A hand-operated 400 V motor switch sits as a closed module behind the front wall of its box. Design the module's front half.

Datum: centre of the module on the wall's inner face, which leans 0.6 degrees, its foot inward; depths run inward, left and right are seen from outside.

- Two 2.9 mm tapping screws come through the wall 18.5 mm above and below centre and reach 7.3 mm in.
- The rear half, 58.8 x 28 mm, meets it at depth 11. Its two 2.9 mm screws, 19 mm left and 17 mm up and diagonally opposite, reach forward to depth 3.5.
- Button stems, 5 mm across, enter 13.5 mm left and right.
- The contact carrier, 6 mm thick, rests at depth 1.5 and moves 4 mm inward. Its runners end 27.75 mm left and 27.35 mm right. The crossbar that joins them starts at depth 11 and passes over the walls between the poles.
- A rocker axle, 3 x 28 mm, lies upright 6 mm right at depth 7, fitted from behind. Two tongues on the rear half, 3 mm wide, reach forward to depth 8.6 and hold it in its bearings.
- Insulating walls between poles, 19 mm left and right, continue from the rear half.
- 100 N on the left stem pulls the module inward.
- Width available: 60 mm.
- Arcs inside; self-extinguishing; 50,000 a year.

This half locates the moving parts and carries the whole module on two screws. Glass-filled PA6 V0 insulates beside the arcs, does not feed a flame and is stiff enough for the guides. One injection moulding forms guides, bearings and bosses together.

The walls are 1.5 mm. Ribs beside the runners leave 6.3 mm at the floor for the 6 mm carrier, and the floor is its stop. The axle drops into two notches open to the rear, so the rocker needs no separate bearing.

The push is off centre, so the module pries about its right edge: 100 x 42.9 / 29.4 = 146 N, or 73 N a screw. On 5 mm of full thread that is under 2 MPa of shear. All four bosses stand outside the chamber and are blind, which keeps the screws away from live metal.

The 1.2 mm walls between the poles stop 0.2 mm short of the joint, so that the outer rims meet first. The stem holes are 6.2 mm, so the stems do not rub.

CAD program (build123d, mm):

```python
"""Switch case. Origin at the datum; seen from outside, x points right, y down and z inward."""

from math import radians, tan
from build123d import *

DRAFT = 0.6
PLAY = 0.2
CUT = Mode.SUBTRACT
PILOT = 2.3
BOSS = 5.8
CORNERS = [(i, j) for i in (-1, 1) for j in (-1, 1)]
STEM = 5
FRAME_SCREWS = [(0, -18.5), (0, 18.5)]
BUTTON_X = 13.5
BUTTONS = [(-BUTTON_X, 0), (BUTTON_X, 0)]
CASE_W = 58.8
CASE_H = 28
CASE_WALL = 1.5
CASE_JOINT = 11
CASE_SCREWS = [(-19, -17), (19, 17)]
POLES = (-23.7, -14.3, 14.3, 23.7)
CHAMBER_W = 8.3
CARRIER_H = 6
RAILS = [(i * (POLES[3] + CHAMBER_W / 2), j * (CARRIER_H / 2 + 0.8)) for i, j in CORNERS]  # guides of the carrier
PIVOT_X = 6
PIVOT_Z = 7
PIVOT_D = 3


def block(w, h, r, z0, z1, at=((0, 0),), taper=DRAFT, mode=Mode.ADD, plane=Plane.XY):
    """Rounded rectangles at z0, narrowing by the draft toward z1."""
    with BuildSketch(plane.offset(z0)) as outline:
        with Locations(*at):
            RectangleRounded(w, h, r) if r else Rectangle(w, h)
    draw(outline.sketch, z1 - z0, taper, mode, plane)


def post(d, z0, z1, at=((0, 0),), taper=DRAFT, mode=Mode.ADD, plane=Plane.XY):
    """Circles at z0, narrowing by the draft toward z1."""
    with BuildSketch(plane.offset(z0)) as outline:
        with Locations(*at):
            Circle(d / 2)
    draw(outline.sketch, z1 - z0, taper, mode, plane)


def hole(d, z0, z1, at=((0, 0),), plane=Plane.XY):
    post(d, z0, z1, at, 0, CUT, plane)


def pilot(d, z0, z1, at):
    """A drafted hole from z0, d across at half its depth."""
    post(d + abs(z1 - z0) * tan(radians(DRAFT)), z0, z1, at, mode=CUT)


def draw(sketch, height, taper=DRAFT, mode=Mode.ADD, plane=Plane.XY):
    """A sketch, extruded with draft."""
    way = plane.z_dir * (1 if height > 0 else -1)
    for face in sketch.faces():
        with BuildPart() as prism:
            extrude(face, abs(height), way)
            if taper:
                draft(prism.faces().filter_by(plane, reverse=True), Plane(face.center(), z_dir=way), taper)
        add(prism.part, mode=mode)


with BuildPart() as case:
    block(CASE_W, CASE_H, 1.5, CASE_JOINT, -1)
    post(BOSS, CASE_JOINT, -1, FRAME_SCREWS + CASE_SCREWS)
    block(2.4, 6, 0, CASE_JOINT, -1, [(x, 0.85 * y) for x, y in FRAME_SCREWS + CASE_SCREWS])  # ribs that tie the bosses
    block(CASE_W - 2 * CASE_WALL, CASE_H - 2 * CASE_WALL, 0.5, CASE_JOINT, CASE_WALL, mode=CUT)
    block(2.4, 1.3, 0, CASE_WALL, CASE_JOINT, RAILS)
    between = [(i * (POLES[2] + POLES[3]) / 2, 0) for i in (-1, 1)]
    block(1.2, CASE_H - CASE_WALL, 0, CASE_WALL, CASE_JOINT - PLAY, between)  # carry on the walls between the poles
    block(PIVOT_D + 0.3, CASE_H + 1, 0, CASE_JOINT, PIVOT_Z - PIVOT_D / 2 - 0.1, [(PIVOT_X, 0)], mode=CUT)  # rocker bearings
    hole(STEM + 1.2, -1, CASE_WALL, BUTTONS)
    pilot(PILOT, -1, CASE_JOINT - 2, FRAME_SCREWS)
    pilot(PILOT, CASE_JOINT, 2, CASE_SCREWS)
    split(bisect_by=Plane.XY.rotated((DRAFT, 0, 0)))  # lies flat on the drafted wall

result = case.part
```
